Cover the underside of a moving foot rest, with a small motor inside. Set x = 0 on the centre line 22 mm behind the ankle axis, x to the toes, y to the machine's stem, depths down from the seam.

- The white tray above has this outline at the seam: 104 mm wide, a half-round heel centred on x = 32, a toe at x = 236 with 30 mm corners. Match it. The tray's own floor edge is rounded to 5 mm, just above the seam.
- The drive fills x = 23.5 to 118. Its lowest moving part sweeps to 57.5 mm deep.
- Ahead of that, only a 4 mm sole plate lies under the seam.
- An arm, x = 14 to 61 and 4 to 10 mm deep, enters from the stem side.
- M4 standoffs hang at (7, 0) and (178, ±38), cut to suit.
- A cable socket, M10 body with a 13 mm flat flange, enters the round heel 14 mm deep, 22 mm towards the stem.

The cover meets knocks and disinfectant, and comes off for service. 250 a year.

Vacuum-formed ABS, 2 mm thick, gives a smooth shell that wipes clean, and its one-sided tool suits this volume. It takes 4 mm sheet: the draw spreads 250 cm² over about 530 cm², which leaves 1.9 mm on average and less in the deep corners. The walls taper in by 3° downward and the back of the heel by 13°, so the shell leaves the tool freely.

Only the drive needs depth. The body is therefore 26 mm deep over its whole length, with a deeper part under the heel that ends at about x = 125. That part is 61 mm deep: the moving part's 57.5, then 1.5 mm of clearance and the wall. Floor edges are rounded to 5 mm.

The router cuts a notch in the stem-side wall for the arm, 1.5 mm larger on each side and below, and open at the seam so the cover drops straight down. Three 4.5 mm holes meet the standoffs, one in the deep floor and two in the shallow one.

The socket's 10.2 mm hole sits in a 14 mm flat, skimmed 0.4 mm into the round heel, so that its flange can seat.

The tray's rounded edge leaves the rim 0.4 to 0.8 mm clear of it, and the notch is 1.5 mm clear of the arm. Disinfectant would run in there to the motor, so self-adhesive strips of closed-cell EPDM foam stop it: 3 mm thick and 4 mm high round the sole plate's edge, which lies up to 2.5 mm inside the wall, and 2 mm thick on the arm's sides and underside where it passes the notch. The arm's strip runs in under the plate, so that the two meet. Both stay on plate and arm when the cover comes off.

The model, in build123d:

```python
"""Near undercover. x and y are the brief's; z points up, and the seam lies at z = -28."""

import functools
from math import asin, cos, degrees, radians, sin, tan
from build123d import *

WALL = 2
SEAM_Z, HEEL_X, TOE_X, SHELL_W, TOE_R, SHELL_R = -28, 32, 236, 104, 30, 5
SHELL_DRAFT, HEEL_FLARE = 3, 10
STEP_Z, KEEL_Z, KEEL_X, KEEL_R, KEEL_IN = -54, -89, 127, 26, 1
ARM_T = 6
ARM_FROM = 14
ARM_TO = 61
PLATE_T = 4
TRAY_SCREW_Y = 38
STANDOFFS = ((7, 0), (178, -TRAY_SCREW_Y), (178, TRAY_SCREW_Y))  # x and y of the standoffs that this cover is screwed to
FOOT_LEAD_Y = 22
FOOT_LEAD_Z = -42
NOTCH_PLAY = 1.5  # filled by a 2 mm foam strip on the arm
HEEL_SEAT_D, HEEL_SEAT_DEEP = 14, 0.4  # a flat on the round heel for the flange of the lead's socket
LEAD_HOLE = 10.2  # hole in the wall
LOW = (Align.CENTER, Align.CENTER, Align.MIN)


def slope(angle):
    return tan(radians(angle))


def polar(radius, angle):
    return Vector(radius * cos(radians(angle)), radius * sin(radians(angle)))


def sole_outline(rise, inset, toe_x=TOE_X, toe_r=TOE_R, draft=SHELL_DRAFT):
    """The shell in plan at that height over the seam, less inset."""
    grow = rise * slope(draft) - inset
    heel = HEEL_X - rise * slope(HEEL_FLARE)
    half = SHELL_W / 2 + grow
    with BuildSketch() as plan:
        with BuildLine():
            FilletPolyline((heel, -half), (toe_x + grow, -half), (toe_x + grow, half), (heel, half), radius=toe_r + grow)
            ThreePointArc((heel, half), (heel - half, 0), (heel, -half))
        make_face()
    return plan.sketch


@functools.cache
def tub(floor, top, inset, toe_x=TOE_X, toe_r=TOE_R, narrower=0):
    """A drafted tub between two heights, with a rounded floor, less inset all round."""
    with BuildPart() as body:
        for z in (floor + inset, top):
            with BuildSketch(Plane.XY.offset(z)):
                add(sole_outline(z - SEAM_Z, inset + narrower, toe_x, toe_r))
        loft(ruled=True)
        fillet(body.faces().sort_by(Axis.Z)[0].edges(), SHELL_R - inset)
    return body.part


def wall_y(z):
    return SHELL_W / 2 + (z - SEAM_Z) * slope(SHELL_DRAFT)


def on_heel(z, facing):
    """The heel's round wall at that height, where it faces that way in plan."""
    at = Vector(HEEL_X - (z - SEAM_Z) * slope(HEEL_FLARE), 0, z) + polar(wall_y(z), facing)
    return Plane(at, x_dir=polar(1, facing + 90), z_dir=polar(1, facing) + Vector(0, 0, slope(HEEL_FLARE) * cos(radians(facing)) - slope(SHELL_DRAFT)))


@functools.cache
def undercover_body(inset, above):
    with BuildPart() as body:
        add(tub(STEP_Z, SEAM_Z + above, inset))
        add(tub(KEEL_Z, STEP_Z + 2 * SHELL_R, inset, KEEL_X, KEEL_R, KEEL_IN))
    return body.part


PLATE_Z = SEAM_Z - PLATE_T
ARM_Z = PLATE_Z - ARM_T


def lead_entry(inward):
    """Where the foot's lead goes in; inward is the side of the stem."""
    return on_heel(FOOT_LEAD_Z, 180 - inward * degrees(asin(FOOT_LEAD_Y / wall_y(FOOT_LEAD_Z))))


UNDERCOVER_SCREWS = [(x, y, KEEL_Z if x < KEEL_X else STEP_Z) for x, y in STANDOFFS]
inward = 1

with BuildPart() as cover:
    add(undercover_body(0, 5))
    add(undercover_body(WALL, 10), mode=Mode.SUBTRACT)
    split(bisect_by=Plane.XY.offset(SEAM_Z), keep=Keep.BOTTOM)
    with Locations(((ARM_FROM + ARM_TO) / 2, inward * SHELL_W / 2, ARM_Z - NOTCH_PLAY)):
        Box(ARM_TO - ARM_FROM + 2 * NOTCH_PLAY, SHELL_W / 4, 3 * ARM_T, align=LOW, mode=Mode.SUBTRACT)  # notch for the arm
    with Locations(*UNDERCOVER_SCREWS):
        Cylinder(4.5 / 2, 3 * WALL, mode=Mode.SUBTRACT)
    with Locations(lead_entry(inward)):
        Cylinder(LEAD_HOLE / 2, 4 * WALL, mode=Mode.SUBTRACT)
    with Locations(lead_entry(inward).offset(-HEEL_SEAT_DEEP)):
        Cylinder(HEEL_SEAT_D / 2, WALL, align=LOW, mode=Mode.SUBTRACT)

result = cover.part
```
